Needed: the lower cross-piece of the face frame on a recessed ironing cabinet, 3,000 a year. It closes the frame under the door and takes part of the thrust from the board's struts.

Positions are from the cabinet's middle and the wall's face.

- The stiles' inner faces are 325 apart. Each stile has an end rebate 28 high and 18 deep for this piece, and is 79 deep.
- The cabinet's floor panel is 18 thick and reaches 6 in front of the wall's face. Its top must be flush with this piece's top.
- The wall opening's lower edge lies level with the floor panel's underside, within 1 mm, and must be covered.
- Two strut brackets stand on the floor. Each is held by three 4.2 x 16 screws, of which the front one enters this piece, 103 either side of the middle and 51 in front of the wall's face.
- Each bracket is pushed toward the wall with 300 N.

The piece is pine, 361 mm long, so that 18 mm at each end lies in the stiles' rebates. It is 28 high and 79 deep to finish flush with them.

Along the rear upper edge runs a rebate 6 wide and 18 deep. The floor panel's front edge is glued into it, which brings the two tops level and gives the brackets one flat seat across the joint. The 10 mm of wood left under the rebate comes back to the wall's face and covers the opening's lower edge.

The bracket screws share the thrust, about 100 N each in shear. Their two pilots here are 3 mm across and 15 deep, in a rail 28 thick. The stock is cut to length, and rebate and pilots are then routed from the top face.

The model, in FreeCAD:

```python
"""Bottom rail."""

import FreeCAD as App
import Part
from FreeCAD import Vector

WIDTH = 381
FRAME_W, FRAME_D = 28, 79
PLY = 18
HOUSING = 6
INSIDE = WIDTH / 2 - FRAME_W
PILOT_42 = 3
PILOT_DEPTH = 15
ANGLE_X = 86
ANGLE_Y = 7
ANGLE_HOLES = [(17, y) for y in (-58, 0, 58)]

FLOOR_SCREWS = [(s * (ANGLE_X + x), ANGLE_Y + y) for s in (-1, 1) for x, y in ANGLE_HOLES]

rail = Part.makeBox(
    2 * (INSIDE + PLY), FRAME_D, FRAME_W, Vector(-(INSIDE + PLY), -FRAME_D, -FRAME_W)
)
housing = Part.makeBox(WIDTH, HOUSING, PLY, Vector(-WIDTH / 2, -HOUSING, -PLY))
pilots = [
    Part.makeCylinder(PILOT_42 / 2, PILOT_DEPTH, Vector(x, y, -PILOT_DEPTH))
    for x, y in FLOOR_SCREWS
    if y < 0
]

result = rail.cut(housing).cut(pilots).removeSplitter()
Part.show(result)
```
